This removable tank holds 10 L of clean water and forms the rear outside of a floor robot, flush with front covers that lean from y = ±246 at z = 194 to ±199 at z = 427 (x forward, y left, z up from the floor, corner centres at x = ±81, y = ±84). It slides out backward from plinths at z = 183 and side supports at z = 186.5 (x = −48 to 32, beyond y = ±214), round a well whose rear is at x = −151 and sides at y = ±107 low down, with corners of 25 mm radius there, each 3 mm more at the top; covers begin at x = −9 ahead and z = 427 above. It takes a 32 mm filler at (−46, 148), a 14 mm outlet below at (−218, 0), and two 82 mm wide latches at the rear corners, aimed 21° rearward of sideways, with bases at z = 400 and finger room down to z = 348; 1,500 a year.

The space left is a U round the well. A closed hollow of that shape can't be drawn off a core, and two welded halves would put a long seam under water. Rotational moulding makes it in one piece, and at 1,500 a year its slow cycle is acceptable. HDPE suits the process, resists detergent and can be welded to the latch bases and outlet.

The wall is 3.5 mm throughout, with generous corners round the tank's outline so that the melt covers them. In the pockets and recesses in the top the mould's drawing asks for a radius of 3 mm where the floors meet the walls; at the 0.5 mm that the model shows, the melt would come out thin there. A latch base with sharp lower edges would stand 1.2 mm off its pocket's floor on that radius, so its designer is asked to round the lower edges at its two ends to 3 mm. The rims that the model leaves sharp are inner corners of the mould, where a ball-nosed cutter leaves a radius anyway; a note on the mould's drawing asks for 2 mm on all of them. The outside continues the covers' lean, and the inner faces taper with the well, about 2 mm clear of it. The two rear corners between those faces have a radius of 27 mm, which clears the well by 2 mm at the foot and 3.4 mm at the top. At 32 mm they would all but touch it near the foot and clear it by only 1.3 mm at the top, and the tank would bind before it is home.

The top is at z = 424. Pockets there take the latches, and deeper recesses outside them give room for fingers. The filler's seat is sunk to z = 406, so the cap stays below the covers. Small steps in the underside pass over the side supports. On the mould's drawing they too have 3 mm where their roofs meet their sides, and 2 mm at their rims. An upright side 3.5 mm high, as the model shows it, has no room for both, so the drawing slopes the sides down and outward at 45° from the roofs' edges. The roofs are then flat from y = ±213.2 outward, and so lie flat on the supports, which begin at ±214.

The model, in build123d:

```python
"""Clean tank."""

import functools
import math
from build123d import *

CUT = Mode.SUBTRACT
SIDES = (1, -1)
DRAFT = 0.6
BODY_X = 81
BODY_Y = 84
SKIRT_R = 162
WAIST_R = 115
TANK_Z = 183
SKIRT_Z = 194
BAND_Z = 427
LEAN = math.degrees(math.atan((SKIRT_R - WAIST_R) / (BAND_Z - SKIRT_Z)))
SEAM_X = -9
SUPPORT_X = -8.5
SUPPORT_Y = 230
SUPPORT_Z = 186.5
TANK_TOP, TANK_WALL, NOTCH_X, NOTCH_Y = 424, 3.5, -156, 112
LATCH_TURN = 21
LATCH_W = 82
RECESS_Z = 348
POCKET_Z = 400
RECESS_U = 98
TOOTH_U = 72
FILLER_AT, FILLER_D, FILLER_Z = (-46, 148), 32, 406
OUTLET_X = -218


def tan(degrees):
    return math.tan(math.radians(degrees))


def level(z):
    """Sketch plane with x and y."""
    return Plane.XY.offset(z)


def oblong(w, h, r=0, at=(0, 0)):
    return [(at[0] + sx * w / 2, at[1] + sy * h / 2, r) for sx, sy in ((-1, -1), (1, -1), (1, 1), (-1, 1))]


def span(x0, x1, y0, y1, r=0):
    return oblong(abs(x1 - x0), abs(y1 - y0), r, ((x0 + x1) / 2, (y0 + y1) / 2))


def corners(points):
    """Each corner of an outline (x, y, radius), anticlockwise: its point, its radius, the ways in and out."""
    points = [(*p, 0)[:3] for p in points]
    if sum(a[0] * b[1] - b[0] * a[1] for a, b in zip(points, points[1:] + points[:1])) < 0:
        points.reverse()
    spots = [Vector(*p[:2]) for p in points]
    return [(p, points[k][2], (p - spots[k - 1]).normalized(), (spots[(k + 1) % len(spots)] - p).normalized()) for k, p in enumerate(spots)]


def outline(points, plane=Plane.XY):
    """A face of straight lines with rounded corners."""
    turns, edges = [], []
    for p, r, a, b in corners(points):
        half = math.radians(a.get_angle(b)) / 2
        reach = r * math.tan(half)
        turns.append((p - a * reach, p + (b - a).normalized() * (r / math.cos(half) - r) if r else None, p + b * reach))
    for (start, middle, end), following in zip(turns, turns[1:] + turns[:1]):
        if middle is not None:
            edges.append(Edge.make_three_point_arc(start, middle, end))
        if (following[0] - end).length > 1e-6:
            edges.append(Edge.make_line(end, following[0]))
    return plane * Face(Wire(edges))


def inset(points, by):
    """The outline moved inward; outward if negative."""
    moved = []
    for p, r, a, b in corners(points):
        q = p + Vector(-a.Y - b.Y, a.X + b.X) * (by / (1 + a.dot(b)))
        moved.append((q.X, q.Y, max(r - math.copysign(1, a.cross(b).Z) * by, 0.3) if r else 0))
    return moved


def drafted(points, plane, height, draft=DRAFT):
    """The two ends of a prism that narrows away from its plane."""
    return [outline(points, plane), outline(inset(points, abs(height) * tan(draft)), plane.offset(height))]


def rod(d, at, along, length, draft=0):
    """A pin, boss or hole from a point along a direction."""
    plane = Plane(Vector(at), z_dir=Vector(along))
    return Solid.make_cone(d / 2, d / 2 - length * tan(draft), length, plane) if draft else Solid.make_cylinder(d / 2, length, plane)


def pegs(d, spots, z0, z1, draft=0):
    """Upright pins, bosses or holes, d across at z0."""
    return [rod(d, (x, y, z0), (0, 0, z1 - z0), abs(z1 - z0), draft) for x, y in spots]


BODY = ((BODY_X, -BODY_Y), (BODY_X, BODY_Y), (-BODY_X, BODY_Y), (-BODY_X, -BODY_Y))


def ring(profile, centres=BODY):
    """A section (radius, z) carried round the four corners and along the four sides."""
    parts = []
    for k, (p, _, a, b) in enumerate(corners(centres)):
        facing = lambda way: outline(profile, Plane(p, (way.Y, -way.X, 0), -way))
        parts.append(Solid.revolve(facing(a), a.get_angle(b), Axis(p, (0, 0, 1))))
        parts.append(Solid.extrude(facing(b), Vector(*centres[(k + 1) % 4]) - p))
    if heights := [p[1] for p in profile if p[0] == 0]:
        parts.append(Solid.extrude(outline(centres, level(min(heights))), (0, 0, max(heights) - min(heights))))
    return parts[0].fuse(*parts[1:]).clean()


def hull(profile, centres=BODY):
    """The solid inside a side profile (radius, z) that runs from bottom to top."""
    return ring([(0, profile[0][1]), *profile, (0, profile[-1][1])], centres)


def skirt_r(z, depth=0):
    return SKIRT_R - (z - SKIRT_Z) * tan(LEAN) - depth / math.cos(math.radians(LEAN))


def latch_place(side):
    """Latch coordinates: x points out of the tank's corner."""
    return Pos(-BODY_X, side * BODY_Y) * Rot(0, 0, side * (90 + LATCH_TURN))


def creases(solid):
    """The edges at which two faces meet at an angle."""
    normals = {}
    for face in solid.faces():
        for edge in face.edges():
            normals.setdefault(edge, []).append(face.normal_at(edge @ 0.5))
    return [edge for edge, ways in normals.items() if ways[0].get_angle(ways[-1]) > 10]


@functools.cache
def tank_body(by):
    """The tank's outside, or with by = its wall, the room inside."""
    low, top, edge, front = TANK_Z + by, TANK_TOP - by, 6 - by, SEAM_X - 1.5 - by
    with BuildPart() as part:
        add(hull([(skirt_r(low, by), low, edge), (skirt_r(top, by), top, edge)]))
        # the notch round the well, and the ends of the two arms
        notch = [(NOTCH_X, -NOTCH_Y, 27), (front + by, -NOTCH_Y, 7), (front + by, -300), (300, -300), (300, 300), (front + by, 300), (front + by, NOTCH_Y, 7), (NOTCH_X, NOTCH_Y, 27)]
        low_notch = [(x + 3.2 * (k in (0, 7)) + 1.2 * (k in (1, 2, 5, 6)), y - math.copysign(3.2, y) * (abs(y) == NOTCH_Y), *r) for k, (x, y, *r) in enumerate(notch)]
        notch = [(x - 1.2 * (k in (1, 2, 5, 6)), *rest) for k, (x, *rest) in enumerate(notch)]
        loft([outline(inset(low_notch, -by), level(TANK_Z - 1)), outline(inset(notch, -by), level(TANK_TOP + 1))], ruled=True, mode=CUT)
        fillet([e for e in part.edges(Select.NEW) if e.bounding_box().size.Z < 200 or abs(e.center().Y) > 200], 5 - by)
        hollows = [(Location(), span(-230, -140, -26, 26, 4), TANK_TOP - 9), (Location(), span(-76, 20, 90, 177, 12), FILLER_Z)]
        for side in SIDES:
            hollows += [(latch_place(side), span(u, 200, -LATCH_W / 2 - 0.6, LATCH_W / 2 + 0.6, 4), z) for u, z in ((RECESS_U, RECESS_Z), (TOOTH_U - 12, POCKET_Z))]
            # step over the tank support
            with BuildPart(mode=CUT) as step:
                extrude(outline(inset(span(SUPPORT_X - 45, 20, side * (SUPPORT_Y - 18), side * 300, 4), -by), level(SUPPORT_Z + by)), -20)
                fillet(step.faces().sort_by(Axis.Z)[-1].edges(), by + 0.5)
        # the mould's drawing gives the floors' and roofs' edges 3 mm, sharp rims 2 mm, and the steps sloping sides
        for place, shape, z in hollows:
            with BuildPart(mode=CUT) as pocket:
                loft(drafted(inset(shape, -by), Plane(place * Pos(0, 0, z - by)), TANK_TOP + 5 - z, -DRAFT), ruled=True)
                fillet(pocket.faces().sort_by(Axis.Z)[0].edges(), by + 0.5)
        if by:  # the melt rounds the corners inside
            fillet([e for e in creases(part.part) if abs(e.center().Y) > NOTCH_Y], 1.4)
        else:  # the recesses blend into the wall
            fillet([e for e in creases(part.part) if abs(e.center().Z - RECESS_Z) < 0.01], 2)
    return part.part


drilled = True

with BuildPart() as part:
    add(tank_body(0))
    add(tank_body(TANK_WALL), mode=CUT)
    if drilled:
        add(pegs(FILLER_D, [FILLER_AT], FILLER_Z, FILLER_Z - 6) + pegs(14, [(OUTLET_X, 0)], TANK_Z, TANK_Z + 6), mode=CUT)

result = part.part
```
